Please design the upright for the four corners of a driverless vehicle's frame; we need 160 a year. It joins the floor plate to the top plate, both mild steel, for good. Heights are from the floor plate's upper face: the top plate's underside is at 616 mm, and a 5 mm steel shelf butts against the inner side at 282 mm.

Two body panels meet on the outer face, at its middle. M4 screws 10 mm from that middle hold them, at 42, 222, 302 and 482 mm on one side and only at 42 and 482 mm on the other. The panels reach down to 2 mm above the floor plate, and the top plate's edge is flush with the outer face. The same part should serve all four corners.

A robot arm works on the top plate. At worst one corner carries 1.5 kN down and 150 N sideways. There is 50 mm of room inward. Indoor use, painted with the frame.

The post is a column with a flat face for two panels, so square tube does it: 40 × 40 × 4 mm in S235, which welds to the plates, sawn to 616 mm.

Load doesn't set the size. With both ends held, 150 N gives 150 × 616 / 2 = 46 N·m, and a section modulus of about 5,500 mm³, round corners included, makes that 8 MPa; 1.5 kN adds about 3 MPa. The panels do set it. A 40 mm face takes two screw columns 20 mm apart, and the 4 mm wall holds nearly six pitches of M4 without inserts.

All eight threads are in every post, symmetrical about the middle, so one part fits either hand. Some stay unused at the end panels.

At each end the weld runs along the inward face and the two flanks only. Across the outer face a fillet would hold the panels off at the foot, and at the top it finds no ledge. With a 3 mm throat, the three sides see about 40 MPa.

The plates close both ends, so a 6.6 mm hole in the inward face, 408 mm up, lets the hot air out.

The model, in CadQuery:

```python
"""Corner post."""

import cadquery as cq

POST = 40
POST_WALL = 4
FLOOR_Z = 130
FLOOR_PLATE = (1140, 8)
TOP_Z = 766
TOP_PLATE = (920, 12)
PANEL_SCREW_Z, PANEL_SCREW_X = (180, 360, 440, 620), 10
ON_FLOOR = FLOOR_Z + FLOOR_PLATE[1]
POST_LENGTH = TOP_Z - TOP_PLATE[1] - ON_FLOOR


def make_middle_post():
    bore = (
        cq.Workplane("XY")
        .rect(POST - 2 * POST_WALL, POST - 2 * POST_WALL)
        .extrude(POST_LENGTH)
        .edges("|Z")
        .fillet(POST_WALL)
    )
    return (
        cq.Workplane("XY")
        .rect(POST, POST)
        .extrude(POST_LENGTH)
        .edges("|Z")
        .fillet(2 * POST_WALL)
        .cut(bore)
        .copyWorkplane(cq.Workplane("XZ", origin=(0, POST / 2, POST_LENGTH / 2)))
        .center(0, 100)
        .circle(6.6 / 2)
        .cutBlind(POST_WALL)  # weld vent
    )


post = (
    make_middle_post()
    .copyWorkplane(cq.Workplane("XZ", origin=(0, -POST / 2, 0)))
    .pushPoints([(x, z - ON_FLOOR) for x in (-PANEL_SCREW_X, PANEL_SCREW_X) for z in PANEL_SCREW_Z])
    .circle(4 / 2)
    .cutBlind(-POST_WALL)
)

result = post
```
